Between a robot's force sensor and its plastic treatment head goes an adapter, since their screw patterns don't match.

1. Sensor side: a 74 mm round face with four M6 threads, 9 mm deep, on a 50 mm circle. Its centring recess is 31.5 mm in diameter and 3.5 deep.
2. Head side: a 3 mm plastic wall with four 4.5 mm holes on a 60 mm circle, turned 45° from the sensor's. M4 × 10 screws come from inside the head. The wall lies in a 74.6 mm recess and has a centring boss, 23.6 mm in diameter and 3 high.
3. Sensor and head stand at most 20 mm apart.
4. A person may lean on the head with 150 N, 104 mm off the axis.
5. It must not flex, or the sensor reads wrongly.
6. 300 a year.

Everything here is round and concentric, so it is a turned 6061-T6 disc, 74 mm across to match the sensor, with drilled holes.

Thickness follows from the screws. The M6 heads must sink below the face on which the plastic lies, so they sit in counterbores 6.5 mm deep. 8.5 mm of metal remains under them, and an M6 × 16 then reaches 7.5 mm into the sensor. Together that makes 15 mm, stiff for its width.

Leaning gives 150 × 0.104 = 15.6 Nm. Over screw pairs 42 mm apart, that pulls with about 184 N on each M4 of the loaded pair. The head hangs from the four screws, so the 150 N itself adds 38 N to each. The 7 mm of thread that an M4 × 10 reaches carries these 222 N easily.

A 31.46 mm spigot, 3 mm high, centres it in the sensor without reaching the recess's floor. The 24 mm bore takes the head's boss.

CAD program (CadQuery, mm):

```python
"""Head bracket. z = 0 lies up in the arm, 116 mm above the face that meets the sensor; the face that meets the head is the lower one, at z = -131."""

import cadquery as cq

LEAD_IN = 0.5
SLIP = 0.04
TOOL_D = 74
ISO_FLANGE = dict(circle=50, recess=31.5)  # ISO 9409-1-50-4-M6
SENSOR_FACE = -116
BRACKET_FACE = -131
BRACKET_SCREW_R = 30
PITCH = {2: 0.4, 3: 0.5, 4: 0.7, 5: 0.8, 6: 1, 8: 1.25, 12: 1.75}
TAP_DRILL = {3: 2.5, 4: 3.3, 5: 4.2, 6: 5, 8: 6.8, 12: 10.2}
CLEARANCE = {3: 3.4, 4: 4.5, 5: 5.5, 6: 6.6, 8: 9}

BRACKET_BORE, BRACKET_SEAT = 24, BRACKET_FACE + 6.5

pilot = ISO_FLANGE["recess"] - SLIP

# disc, pilot and bore
part = (
    cq.Workplane("XY", origin=(0, 0, BRACKET_FACE))
    .circle(TOOL_D / 2)
    .extrude(SENSOR_FACE - BRACKET_FACE)
    .edges("%CIRCLE")
    .chamfer(LEAD_IN)
    .faces(">Z")
    .workplane()
    .circle(pilot / 2)
    .extrude(3)
    .faces(">Z")
    .workplane()
    .hole(BRACKET_BORE)
)
part = part.faces(">Z").edges().chamfer(LEAD_IN)
part = part.faces("<Z").edges(cq.selectors.RadiusNthSelector(0)).chamfer(LEAD_IN)

# sensor bolts, with their heads sunk into the lower face
part = (
    part.faces("<Z")
    .workplane(origin=(0, 0, BRACKET_FACE))
    .polarArray(ISO_FLANGE["circle"] / 2, 0, 360, 4)
    .cboreHole(CLEARANCE[6], 11, BRACKET_SEAT - BRACKET_FACE)
)

# M4 threads for the bracket screws, drilled three pitches deeper
for diameter, depth in ((TAP_DRILL[4], 9 + 3 * PITCH[4]), (4, 9)):
    part = (
        part.faces("<Z")
        .workplane(origin=(0, 0, BRACKET_FACE))
        .polarArray(BRACKET_SCREW_R, 45, 360, 4)
        .hole(diameter, depth)
    )

result = part
```
